- Blunt end for a steel finger lever in a powered hand. It fills the tip of a soft rubber finger and presses on what is gripped.
- Datum: the 2 mm hole across the lever's end.
- Lever: 4 mm thick, 6 mm wide there, with a flat end 2.5 mm beyond the hole.
- A spring pin of 2 × 10 mm goes through both.
- The covering's closed end lies about 14 mm beyond the hole. Nothing may cut into it from inside.
- Load: up to 130 N at the tip, in the plane in which the finger swings.
- The finger must not rock on its pin.
- Needed: 800 a year.

Rubber is stretched over this part and squeezed against it, so it should be round and blunt. I turn it from 6061-T6 at 10 mm, 13 mm long, with a 4 mm radius at the front and 1.5 mm at the mouth. The 10 mm pin then ends level with its sides.

A slot 4.1 mm wide, 7.5 mm deep, is milled across it and takes the lever with 0.1 mm of play. The slot's floor lies 2.5 mm beyond the pin, on the lever's flat end. That contact stops the tip from rocking.

The slot opens on the sides that press on what is gripped. Left sharp, its long edges would meet the round at only 66° and could cut the rubber. So all its outer edges, those at the floor and mouth too, are rounded to 0.5 mm. Beside the lever the slot's walls stay flat to 3.7 mm from the middle, and the lever reaches only 3 mm.

A load of 130 N acting 8 mm ahead of the pin is met by 130 × 8 / 2.5 = 416 N on the floor. The pin takes about 440 N, or 440 / (2 × 2.95 × 2) = 37 MPa in the two cheeks beside the slot. Aluminium carries that, and keeps mass low where the finger is longest.

The model, in FreeCAD:

```python
"""Finger tip."""

import math
import FreeCAD as App
import Part
from FreeCAD import Vector

TIP_PIN = 2
FINGER_T = 4
FINGER_TIP = (10, 13)
TIP_SOCKET, TIP_PIN_FROM, TIP_PLAY = 7.5, 2.5, 0.1
TIP_EDGE_R = 0.5  # on the slot's outer edges, which the rubber is pressed against


def tip_profile(d, length):
    """z is 0 at the cross pin."""
    mouth = TIP_PIN_FROM - TIP_SOCKET
    end = mouth + length
    r = d / 2
    mouth_r, end_r = 1.5, r - 1
    k = math.sqrt(0.5)

    a = Vector(0, 0, mouth)
    b = Vector(r - mouth_r, 0, mouth)
    b_mid = Vector(r - mouth_r + k * mouth_r, 0, mouth + mouth_r - k * mouth_r)
    c = Vector(r, 0, mouth + mouth_r)
    e = Vector(r, 0, end - end_r)
    e_mid = Vector(r - end_r + k * end_r, 0, end - end_r + k * end_r)
    f = Vector(r - end_r, 0, end)
    g = Vector(0, 0, end)
    return Part.Face(Part.Wire([
        Part.LineSegment(a, b).toShape(),
        Part.Arc(b, b_mid, c).toShape(),
        Part.LineSegment(c, e).toShape(),
        Part.Arc(e, e_mid, f).toShape(),
        Part.LineSegment(f, g).toShape(),
        Part.LineSegment(g, a).toShape(),
    ]))


size = FINGER_TIP
slot = FINGER_T

tip = tip_profile(*size).revolve(Vector(0, 0, 0), Vector(0, 0, 1), 360)
width = slot + TIP_PLAY
tip = tip.cut(Part.makeBox(width, 20, 20, Vector(-width / 2, -10, TIP_PIN_FROM - 20)))
if tip.ShapeType == "Compound":
    tip = tip.Solids[0]

middles = [(edge, edge.CenterOfMass) for edge in tip.Edges]
tip = tip.makeFillet(TIP_EDGE_R, [edge for edge, p in middles if abs(p.x) < slot / 2 + TIP_PLAY and (abs(p.y) > 2 or p.z < 0)])  # the floor's two inner corners stay sharp for the lever
tip = tip.cut(Part.makeCylinder(TIP_PIN / 2, 2 * size[0], Vector(size[0], 0, 0), Vector(-1, 0, 0)))

result = tip
Part.show(result)
```
